This part joins a prosthetic leg's alignment coupling to its foot, and rocks on the foot's pivot between two cushions. Datum: floor under the pivot; x to the rear, z up, mm.

- Pivot (0, 54): pin 9.96 diameter, 44.6 under its head; two head flats, 11.9 apart, must keep it from turning.
- Travel about the pivot: 10° forward, 12° back.
- Heel part at the pivot: 32.8 over its flanges, rounded to 12 about the pivot.
- Rear cushion: 19 diameter head, centred at x 35, held down at z 52; 2.5 taller when free, its foot pressed 6.5 deep into the heel part.
- Front cushion: 29 wide, top on a plane 6 above a line rising 20° forward from the pivot, 23 to 49 along it.
- Coupling dome: seat at z 93, 38.5 diameter; key 11.9 wide, 14 long, 3 deep; M8 × 25 bolt from below, gripping 10.
- Room: x −52 to 51, 50 wide, tapering to 24 at the ends.
- Loads: 950 N down; 140 N m forward, 45 N m back.
- Yearly need: 50.

Forward lean puts 140 / 0.036 = 3.9 kN on the front cushion, so the nose is the loaded lever. It is 46 mm wide and about 14 mm deep where it leaves the boss, and bends at some 30 MPa there. I mill it from 7075-T6 and anodise it.

The fork is 33.2 mm inside and 46 outside. Its ears are rounded to 12 mm about the pivot, and both are reamed in one set-up so that the pin runs true. A slot 1.5 mm deep in one ear takes the head's flats.

The fork's roof at z 67.5 leaves 2 mm over the heel part at any angle, because that part is round about the pivot. A 14 mm counterbore from this roof takes the bolt's head and leaves 10 mm to grip.

On top, only a 40 mm boss stands up to the dome; the deck round it is lowered to z 82 and has two shallow pockets. A cup 2 mm deep in the tail centres the rear cushion's head while it is pressed. At 10° forward the tail rises 35 × sin 10° = 6.1 mm and the cushion follows only 2.5 mm, so its head leaves the cup, and its seat in the heel part alone holds it.

CAD program (FreeCAD, mm):

```python
"""Ankle member."""

import math

import FreeCAD as App
import Part
from FreeCAD import Vector

ANKLE_TOP = 93  # seat of the coupling's dome
LEAD_IN = 0.5
KEY_AF = 12
KEYWAY_L, KEYWAY_DEPTH = 19, 3.3
BOLT_GRIP = 10
BOLT_HOLE = 8.5
BOLT_BORE = 14
ANKLE_PIN = (0, 54)
FORK_GAP = 33.2
FORK_W = 46
PIN_D = 10
PIN_AF = 12
PIN_SINK = 1.5
PIN_SLOT = 9.5
PIN_SLOT_CORNER = 4
PIN_HEAD_Y = PIN_SINK - FORK_W / 2
PAD_ANGLE = 20
PAD_HIGH = 6
HEEL_X = 35
TAIL_Z = 50
REAR_D = 20
TAIL_CUP = 2
SLOT_Z, SLOT_REAR, SLOT_CORNER, DECK_Z, BOSS_D = 67.5, 20, 5.5, 82, 40
ANKLE_POCKET = (-31, 7.2, 15, 9, 4)  # x, y, length, width, depth


def ahead(pin, angle, along, above):
    """The x and z of a point on a line that rises forward from a pin."""
    c, s = math.cos(math.radians(angle)), math.sin(math.radians(angle))
    return pin[0] - along * c + above * s, pin[1] + along * s + above * c


def at_pad(along, above):
    return ahead(ANKLE_PIN, PAD_ANGLE, along, above)


ANKLE_SIDE = [(-47, ANKLE_TOP, 0), (*at_pad(53, PAD_HIGH), 0), (*at_pad(23.5, PAD_HIGH), 6), (-2, 32, 12), (12, TAIL_Z, 6), (50, TAIL_Z, 0), (50, 56, 0),
              (34, 58, 10), (21, ANKLE_TOP, 0)]
ANKLE_PLAN = [(49, 10, 8), (19, FORK_W / 2, 12), (-22, FORK_W / 2, 14), (-46, 14, 10)]  # x, y, radius, one side


def rounded(corners):
    """A face in the XY plane from corners (x, y, radius)."""
    points, ends = [Vector(x, y, 0) for x, y, _ in corners], []
    for k, (p, (_, _, r)) in enumerate(zip(points, corners)):
        if not r:
            ends.append((p, None, p))
            continue
        a = (points[k - 1] - p).normalize()
        b = (points[(k + 1) % len(points)] - p).normalize()
        half = a.getAngle(b) / 2
        middle = p + (a + b).normalize() * (r / math.sin(half) - r)
        ends.append((p + a * (r / math.tan(half)), middle, p + b * (r / math.tan(half))))
    edges = []
    for (start, middle, end), (following, _, _) in zip(ends, ends[1:] + ends[:1]):
        if middle:
            edges.append(Part.Arc(start, middle, end).toShape())
        edges.append(Part.LineSegment(end, following).toShape())
    return Part.Face(Part.Wire(edges))


def both_sides(corners):
    return rounded(corners + [(x, -y, r) for x, y, r in reversed(corners)])


def upright(face, origin):
    """Stands a face up, so that its y becomes z, and moves it to an origin."""
    return face.rotated(Vector(0, 0, 0), Vector(1, 0, 0), 90).translated(origin)


def keyway():
    """The slot that takes the coupling's key."""
    return rounded([(x * KEYWAY_L / 2, y * KEY_AF / 2, 4) for x, y in ((1, 1), (-1, 1), (-1, -1), (1, -1))])


def pin_slot(pin, rear):
    """The floor of the slot that keys a pin's head."""
    face = both_sides([(x, PIN_AF / 2, PIN_SLOT_CORNER) for x in (rear, -PIN_SLOT)])
    return upright(face, Vector(pin[0], PIN_HEAD_Y, pin[1]))


def pin_hole(pin):
    """The hole through both ears of a fork, with its lead-in in the slot's floor."""
    head, inward = Vector(pin[0], PIN_HEAD_Y, pin[1]), Vector(0, 1, 0)
    return [Part.makeCone(PIN_D / 2 + LEAD_IN, PIN_D / 2, LEAD_IN, head, inward),
            Part.makeCylinder(PIN_D / 2, FORK_W, head, inward)]


def ankle_slot():
    return both_sides([(SLOT_REAR, FORK_GAP / 2, SLOT_CORNER), (-60, FORK_GAP / 2, 0)])


def ankle_pockets():
    x, y, length, width, _ = ANKLE_POCKET
    r, h = width / 2, length / 2 - width / 2
    outline = Part.Wire([
        Part.LineSegment(Vector(-h, -r, 0), Vector(h, -r, 0)).toShape(),
        Part.Arc(Vector(h, -r, 0), Vector(h + r, 0, 0), Vector(h, r, 0)).toShape(),
        Part.LineSegment(Vector(h, r, 0), Vector(-h, r, 0)).toShape(),
        Part.Arc(Vector(-h, r, 0), Vector(-h - r, 0, 0), Vector(-h, -r, 0)).toShape(),
    ])
    return [Part.Face(outline).translated(Vector(x, side * y, DECK_Z)) for side in (1, -1)]


part = upright(rounded(ANKLE_SIDE), Vector(0, FORK_W / 2, 0)).extrude(Vector(0, -FORK_W, 0))
part = part.common(both_sides(ANKLE_PLAN).extrude(Vector(0, 0, ANKLE_TOP)))

around_boss = Part.makeBox(200, 2 * FORK_W, ANKLE_TOP - DECK_Z, Vector(-100, -FORK_W, DECK_Z))
around_boss = around_boss.cut(Part.makeCylinder(BOSS_D / 2, ANKLE_TOP - DECK_Z, Vector(0, 0, DECK_Z)))
part = part.cut(around_boss)

part = part.cut(ankle_slot().extrude(Vector(0, 0, SLOT_Z)))
part = part.cut(pin_slot(ANKLE_PIN, PIN_SLOT).extrude(Vector(0, -PIN_SINK, 0)))
for tool in pin_hole(ANKLE_PIN):
    part = part.cut(tool)
part = part.cut(Part.makeCylinder(REAR_D / 2, TAIL_CUP, Vector(HEEL_X, 0, TAIL_Z)))
part = part.cut(keyway().translated(Vector(0, 0, ANKLE_TOP)).extrude(Vector(0, 0, -KEYWAY_DEPTH)))
for pocket in ankle_pockets():
    part = part.cut(pocket.extrude(Vector(0, 0, -ANKLE_POCKET[4])))
part = part.cut(Part.makeCylinder(BOLT_BORE / 2, ANKLE_TOP - BOLT_GRIP - SLOT_Z, Vector(0, 0, SLOT_Z)))
part = part.cut(Part.makeCylinder(BOLT_HOLE / 2, ANKLE_TOP - SLOT_Z, Vector(0, 0, SLOT_Z)))

result = part.removeSplitter()
Part.show(result)
```
